A robot's elbow is turned by a duplex roller chain, 12B-2 to ISO 606, from a 16-tooth wheel in the shoulder at a ratio of 1:1. Design the wheel at the elbow.

All widths are from the chain's middle plane. The elbow shaft is 45.01 mm in diameter, with two keys 14 × 9 × 40 opposite each other, which stand 3.5 mm out of it. The inner rings of two 6009 bearings sit on the same shaft with their faces at ±20 mm, and your wheel spaces them. Around each bearing the arm's wall also comes in to ±20 mm, out to 80 mm diameter. Elsewhere there is room to 59 mm radius and ±22.5 mm.

The drive's clutch slips at 800 N m, in either direction. The chain is greased and enclosed. One per robot, 30 robots a year.

At 800 N m the chain pulls 800/0.0488 = 16.4 kN, and the keys press hard in their ways, so the wheel is 42CrMo4. It is turned from tube. The teeth are then milled a row at a time and the keyways broached.

Sixteen teeth give a pitch circle of 97.6 mm. The tips, at 105.4 mm diameter, stay 6 mm inside the arm's wall. Each row is 10.8 mm wide. Midway between two pins the chain's plates reach in to 79.7 mm diameter, so the cylinder between the rows is 78 mm, 0.8 mm clear of them. At 81.5 mm, which clears them only at the pins, they would ride on it, 0.9 mm too high, and keep the rollers off their seats. The shoulder's wheel has that cylinder at 81.5 mm, and its designer is asked to turn it down to 78 mm too.

Each key carries 800/0.0225/2 = 17.8 kN. On 26 mm of straight length and 3.5 mm of height that is 195 MPa; a single key would double it.

The hub is 70 mm across, which leaves 8.7 mm over the keyways. It stops at ±19 mm, and only a 54 mm collar goes on to ±20. The wheel thus touches the bearings' inner rings and runs 1 mm clear of the wall.

The part in build123d (millimetres):

```python
"""Upper chain wheel."""

import math
from build123d import *

LEAD = 0.5  # lead-in chamfer
JOURNAL_GRIP = 0.012
PLAY = 0.04
HERE = Location()
ELBOW_BEARING = (45, 75, 16)
ELBOW_KEY = (14, 9, 40, 5.5)
OPPOSITE = (0, 180)  # two keys on one seat


def sin(angle):
    return math.sin(math.radians(angle))


def cos(angle):
    return math.cos(math.radians(angle))


def ring(diameter, count, first=0.0):
    """Points on a pitch circle."""
    return [(diameter / 2 * cos(first + 360 * k / count), diameter / 2 * sin(first + 360 * k / count)) for k in range(count)]


def runs(circles):
    """The straight runs (start, end, direction) of a band laid anticlockwise along circles (x, y, r); r < 0 turns it the other way."""
    found = []
    for (x0, y0, r0), (x1, y1, r1) in zip(circles, circles[1:]):
        angle = math.atan2(y1 - y0, x1 - x0) + math.asin((r0 - r1) / math.hypot(x1 - x0, y1 - y0))
        out = Vector(math.sin(angle), -math.cos(angle))
        found.append((Vector(x0, y0) + out * r0, Vector(x1, y1) + out * r1, Vector(-out.Y, out.X)))
    return found


def band(circles, closed=True, grown=0.0):
    """The lines and arcs of that band, moved outward by grown."""
    circles = [(x, y, r + grown) for x, y, r in circles]
    straight, edges = runs(circles + circles[:closed]), []
    for (start, end, way), following in zip(straight, straight[1:] + [straight[0] if closed else None]):
        edges.append(Edge.make_line(start, end))
        if following and (following[0] - end).length > 1e-5:
            edges.append(Edge.make_tangent_arc(end, way, following[0]))
    return edges


def outline(circles, grown=0.0):
    """The face inside a closed band."""
    return Face(Wire(band(list(circles), True, grown)))


def corners(points):
    """The circles that round the corners (x, y, radius) of an anticlockwise polygon; no radius leaves a corner sharp."""
    circles = []
    for k, (x, y, *radius) in enumerate(points):
        if not radius:
            circles.append((x, y, 0))
            continue
        come, go = (Vector(x, y) - Vector(*points[k - 1][:2])).normalized(), (Vector(*points[(k + 1) % len(points)][:2]) - Vector(x, y)).normalized()
        turn = math.atan2(come.cross(go).Z, come.dot(go))
        centre = Vector(x, y) + (go - come).normalized() * (radius[0] / math.cos(turn / 2))
        circles.append((centre.X, centre.Y, math.copysign(radius[0], turn)))
    return circles


def lathe_section(profile):
    """Half the section of a turned piece from (diameter, z) corners, anticlockwise; a third figure is a chamfer, or a radius if negative."""
    flat, points = [Vector(d / 2, z) for d, z, *_ in profile], []
    for k, (here, (_, _, *edge)) in enumerate(zip(flat, profile)):
        if edge and edge[0] > 0:
            points += [tuple(here + (other - here).normalized() * edge[0])[:2] for other in (flat[k - 1], flat[(k + 1) % len(flat)])]
        else:
            points.append((here.X, here.Y, *(-r for r in edge)))
    return outline(corners(points))


def turned(profile, mode=Mode.ADD):
    revolve(Plane.XZ * lathe_section(profile), Axis.Z, mode=mode)


def keyway_top(key, shaft):
    return shaft / 2 + key[1] - key[3] + 0.3


def keyway(key, shaft, z0, z1, place=HERE):
    """A hub's keyway, toward +x."""
    with Locations(place * Pos(0, 0, z0)):
        Box(keyway_top(key, shaft), key[0] + PLAY, z1 - z0, align=(Align.MIN, Align.CENTER, Align.MIN), mode=Mode.SUBTRACT)


def journal(bearing):
    return bearing[0] + JOURNAL_GRIP


HUB_WALL = 20
ELBOW_CHAIN = dict(pitch=19.05, roller=12.07, plate=16.1, tooth=10.8, teeth=16, row=9.73, between=11.68, wide=42.2)  # ISO 606, 12B-2


def pitch_radius(chain, teeth):
    return chain["pitch"] / 2 / sin(180 / teeth)


CHAIN_R = pitch_radius(ELBOW_CHAIN, ELBOW_CHAIN["teeth"])


def toothed(teeth, seat_r, seat, tip_r, tip):
    """A sprocket's outline: seats of radius seat on the circle seat_r, between rounded tips."""
    seats, tips = ring(2 * seat_r, teeth), ring(2 * (tip_r - tip), teeth, 180 / teeth)
    return outline([circle for a, b in zip(seats, tips) for circle in ((*a, -seat), (*b, tip))])


ROW = (ELBOW_CHAIN["row"] - ELBOW_CHAIN["tooth"] / 2, ELBOW_CHAIN["row"] + ELBOW_CHAIN["tooth"] / 2)
CHAIN_WHEEL_D, SHROUD_D = 106, 78  # midway between pins the chain's plates reach in to 79.7
CHAIN_WHEEL_RIM = [(54, -HUB_WALL), (54, 1 - HUB_WALL), (70, 1 - HUB_WALL), (70, -ROW[1]), (CHAIN_WHEEL_D, -ROW[1]), (CHAIN_WHEEL_D, -ROW[0]), (SHROUD_D, -ROW[0]), (SHROUD_D, ROW[0]), (CHAIN_WHEEL_D, ROW[0]), (CHAIN_WHEEL_D, ROW[1]),
                   (70, ROW[1]), (70, HUB_WALL - 1), (54, HUB_WALL - 1), (54, HUB_WALL)]
JOURNAL_D = journal(ELBOW_BEARING)
UPPER_WHEEL_PROFILE = [(JOURNAL_D + PLAY, -HUB_WALL, LEAD), *CHAIN_WHEEL_RIM, (JOURNAL_D + PLAY, HUB_WALL, LEAD)]


def chain_wheel_gaps():
    with BuildSketch() as gaps:
        Circle(CHAIN_WHEEL_D)
        add(toothed(ELBOW_CHAIN["teeth"], CHAIN_R, ELBOW_CHAIN["roller"] / 2 + 0.1, CHAIN_WHEEL_D / 2 - 0.3, 2.2), mode=Mode.SUBTRACT)
    return gaps.sketch


with BuildPart() as wheel:
    turned(UPPER_WHEEL_PROFILE)
    extrude(chain_wheel_gaps(), amount=ROW[1], both=True, mode=Mode.SUBTRACT)
    for turn in OPPOSITE:
        keyway(ELBOW_KEY, ELBOW_BEARING[0], -HUB_WALL, HUB_WALL, Rot(0, 0, turn))

result = wheel.part
```
